Between the robot's upper arm and its elbow a metal neck shows, and we want it covered. Use the upper arm's axis and the height of the elbow axis as datum. The neck is 67.8 mm in diameter with flats 32 mm to each side; from 72 to 88 mm above the elbow it is round in front and behind. Above it, the upper arm's cover, 75 mm in diameter, ends at 87.4 mm and turns against the neck by 150° each way. The elbow axis lies 6 mm in front of the arm's axis. The forearm's cover is rounded at 37 mm about that axis, and it swings forward and up by 130°; its front face then lies about 33.5 mm from the axis. Your part stays with the neck and must touch neither cover. It bears only knocks and stray fingers. 600 a year, for left and right arms.

The folded forearm shapes this part. At the back a low edge is harmless, so the cuff comes down to 39.5 mm above the elbow. Toward the front its edge climbs to about 71 mm, because the forearm's front face comes up there at 130°. A plain ring as deep as the back would be hit.

The outside grows from 73.7 mm at the bottom to 75 at the top, where it meets the line of the upper arm. That taper also frees it from the mould. The top edge is at 86.5 mm, and the 0.9 mm seam lets the upper arm turn.

It is moulded in PC-ABS with a 2.7 mm wall. That leaves about 0.7 mm to the round of the neck for adhesive. The bond lies between 72 and 86.5 mm, where the neck is round in front and behind, so no screws show.

CAD program (CadQuery, mm):

```python
"""Elbow cuff."""

import math
import cadquery as cq

ARM_SEAM = 113  # shoulder axis to the twist seam
UPPER_ARM = 200
WALL = 2.7
DRAFT = 1.2
ROUND = 0.55  # the fullness of a circle; 1 is a square with soft corners

CUFF_ROWS = ((34, 36.8), (UPPER_ARM - ARM_SEAM - 0.4, 37.5))  # z, half size


def section(z, inset=0.0):
    """Four arcs from the widest line to the crests; they lean in from that line by the draft."""
    (z0, r0), (z1, r1) = CUFF_ROWS
    r = r0 + (r1 - r0) * (z - z0) / (z1 - z0) - inset
    corner = r * (1 - math.tan(math.radians(DRAFT)) * ROUND)
    quarter = [(r, 0), (corner, ROUND * r), (ROUND * corner, r), (0, r)]
    arcs = []
    for sx, sy in ((1, 1), (-1, 1), (-1, -1), (1, -1)):
        points = [cq.Vector(sx * x, sy * y, z) for x, y in quarter]
        arcs.append(cq.Edge.makeBezier(points if sx == sy else points[::-1]))
    return cq.Wire.assembleEdges(arcs)


def skin(start, end, inset=0.0):
    """The solid between two heights, or the room that lies inset inside it."""
    return cq.Workplane(obj=cq.Solid.makeLoft([section(start, inset), section(end, inset)], True))


edge = (
    cq.Workplane("YZ")
    .polyline([(-50, 82), (1, 39.5), (50, 39.5), (50, 0), (-50, 0)])
    .close()
    .extrude(60, both=True)
    .edges(cq.selectors.NearestToPointSelector((0, 1, 39.5)))
    .fillet(25)
)

bottom, top = CUFF_ROWS[0][0], CUFF_ROWS[-1][0] - 0.1

result = skin(bottom, top).cut(skin(bottom - 5, top + 5, WALL)).cut(edge)
```
